Four of these close on a contact barrel at 90 degrees to one another, and each must press two dents in line along the barrel. Measured from the barrel's axis, each slides in a 3.5 mm bore that ends 6.8 mm out, then in a slot 6.15 mm wide that begins at 11.3 mm. A return spring of 5.5 mm outer and 4.4 mm inner diameter sits on a seat at 7.5 mm and needs at least 5 mm of length when closed. From outside, a greased cam 7.8 mm wide pushes with 2 kN. The cam is a hollow arc of 23 mm radius; at full closing its centre lies 5.25 mm beyond the barrel's axis and 3.66 mm to one side. The tip must then stand 0.38 mm from the axis, without touching its neighbours. Yearly need: 16,000.

I turn it from O1 tool steel, mill tip and head, harden it to 58 HRC and grind the shank to 3.46 mm. At 2 kN the shank carries 213 MPa.

The tip is a wedge with a 0.6 mm land and flanks 30 degrees off the axis. At 0.38 mm from the centre, neighbouring lands stay 0.11 mm apart; a 0.8 mm land would collide. A notch 1 mm wide and 0.6 mm deep splits the wedge into two teeth. Their lands total only about 1 mm², so the steel must be hard, and the flanks share the load as the teeth sink in.

The head is 7.6 mm across for a long line of contact, with two flats 6 mm apart that keep it from turning in the slot. Its crown has a radius of 5 mm. With that crown, the cam's position gives a length of 17 mm. The head is 4.5 mm deep, which leaves the spring 5.4 mm when closed.

The model, in CadQuery:

```python
"""Indenter. Along z from its tip; the two teeth lie along x."""

import cadquery as cq
from math import cos, radians, sin, sqrt

FIT = 0.04
WAY_D = 3.5
INDENTER_L, HEAD_L, HEAD_D, HEAD_W, HEAD_FILLET, CROWN_R = 17, 4.5, 7.6, 6, 0.5, 5
TIP_LAND, TIP_ANGLE, TIP_HIGH, TIP_NOTCH = 0.6, 30, 2.7, (1, 0.6)  # two teeth


def polar(r, angle, about=(0, 0)):
    return about[0] + r * cos(radians(angle)), about[1] + r * sin(radians(angle))


shank, neck = (WAY_D - FIT) / 2, INDENTER_L - HEAD_L
turned = (
    cq.Workplane("XZ")
    .moveTo(0, 0)
    .lineTo(TIP_HIGH / 2, 0)
    .lineTo(shank, 1)
    .lineTo(shank, neck - HEAD_FILLET)
    .tangentArcPoint((shank + HEAD_FILLET, neck), relative=False)
    .lineTo(HEAD_D / 2, neck)
    .lineTo(HEAD_D / 2, INDENTER_L)
    .lineTo(0, INDENTER_L)
    .close()
    .revolve(360, (0, 0, 0), (0, 1, 0))
)

flank = polar(4, 90 - TIP_ANGLE, (TIP_LAND / 2, 0))
crown = INDENTER_L - CROWN_R
shoulder = crown + sqrt(CROWN_R**2 - HEAD_W**2 / 4)
side = [(TIP_LAND / 2, 0), flank, (HEAD_W / 2, flank[1]), (HEAD_W / 2, shoulder)]
outline = (
    cq.Workplane("YZ")
    .polyline(side)
    .threePointArc((0, INDENTER_L), (-HEAD_W / 2, shoulder))
    .lineTo(-HEAD_W / 2, flank[1])
    .lineTo(-flank[0], flank[1])
    .lineTo(-TIP_LAND / 2, 0)
    .close()
    .extrude(HEAD_D, both=True)
)

indenter = turned.intersect(outline).cut(
    cq.Workplane("XY").box(TIP_NOTCH[0], HEAD_D, 2 * TIP_NOTCH[1])
)

result = indenter
```
